A depth camera has to ride beside a robot's gripper and return to the same place whenever the gripper has been off. The bracket is clamped between the robot's tool face, 63 mm across, and the gripper's adapter. Through it pass the adapter's 31.5 d8 pilot, which is about 0.1 mm under size, 9 mm long and must still enter the 31.5 H7 recess in the tool face, four M6 × 20 screws on a 50 mm circle, and a 6 mm dowel on that circle in the camera's direction, midway between two of the screws. The adapter's flange under the screw heads is 8.5 mm thick. The camera's holder laps the bracket's rear face from 59 to 93 mm off the tool axis, with two M3 screws 18 mm apart and 68.5 mm out. Camera and holder weigh about 0.25 kg, centred 119 mm out, and the camera's body begins 93 mm out. Allow for 5 g knocks; 3,000 brackets a year.

A flat plate does the job without a bend, so its accuracy depends only on its holes. I laser-cut it from 5 mm 5052, then bore the 31.5 mm pilot hole and ream the dowel hole on the mill, placed within 0.025 mm of each other. Those two locate the camera after each removal, but not to 0.025 mm: the pilot has about 0.1 mm of play in the bracket and as much in the tool face, so the camera, 94 mm beyond the dowel, can swing 0.1 × 94 / 25 = 0.4 mm to either side. Press it to the same side each time while the M6 screws are tightened, and that play is taken up.

Thickness is a compromise. At 5 mm the M6 screws still have 20 − 8.5 − 5 = 6.5 mm left for the tool face, and the adapter's pilot still enters it by 4 mm.

The eye is 67 mm across, 2 mm wider all round than the tool face. From it a blade 34 mm wide runs out to 93 mm, where the camera's body begins, with 10 mm fillets at its root. A 5 g knock gives 12 N × 85 mm = 1.0 Nm there, or 7 MPa. Two M3 threads, 68.5 mm out, take the holder.

The part in CadQuery (millimetres):

```python
"""Camera bracket, the lower half of the camera's post; the holder is the upper half.

An eye under the adapter, and a blade whose end meets the camera's body. The rear face, on the tool, is z = 0.
"""

import cadquery as cq

DIAGONALS = (45, 135, 225, 315)
CLEARANCE = {2: 2.4, 2.5: 2.9, 3: 3.4, 4: 4.5, 5: 5.5, 6: 6.6, 8: 9}
TOOL_SPIGOT_D = 63
TOOL_RECESS_D = 31.5
TOOL_PCD = 50
TOOL_DOWEL_D = 6
CAMERA_H = 52
CAMERA_X = 119
POST_W, POST_T, POST_ROOT_R = 34, 5, 10
TONGUE_END = 59
TONGUE_STEP = 78
POST_EYE_R, POST_BORE = TOOL_SPIGOT_D / 2 + 2, TOOL_RECESS_D  # 31.5 H7 and a 6 H7 dowel hole, as ISO 9409-1
POST_TOP, POST_SCREW_PITCH = CAMERA_X - CAMERA_H / 2, 18


def holes(body, places, d):
    """Holes through the piece, at each place on its top face."""
    return body.faces(">Z").workplane(origin=(0, 0, 0)).pushPoints(places).hole(d)


def post_screws():
    return [((TONGUE_END + TONGUE_STEP) / 2, side * POST_SCREW_PITCH / 2) for side in (1, -1)]


blade = cq.Workplane("XY").box(POST_TOP, POST_W, POST_T, centered=(False, True, False))
bracket = (
    cq.Workplane("XY")
    .circle(POST_EYE_R)
    .extrude(POST_T)
    .union(blade)
    .edges("|Z")
    .edges("<X")
    .fillet(POST_ROOT_R)
)

bracket = holes(bracket, [(0, 0)], POST_BORE)
bracket = holes(bracket, [(TOOL_PCD / 2, 0)], TOOL_DOWEL_D)
bracket = (
    bracket.faces(">Z")
    .workplane(origin=(0, 0, 0))
    .polarArray(TOOL_PCD / 2, DIAGONALS[0], 360, len(DIAGONALS))
    .hole(CLEARANCE[6])
)
bracket = holes(bracket, post_screws(), 3)

result = bracket
```
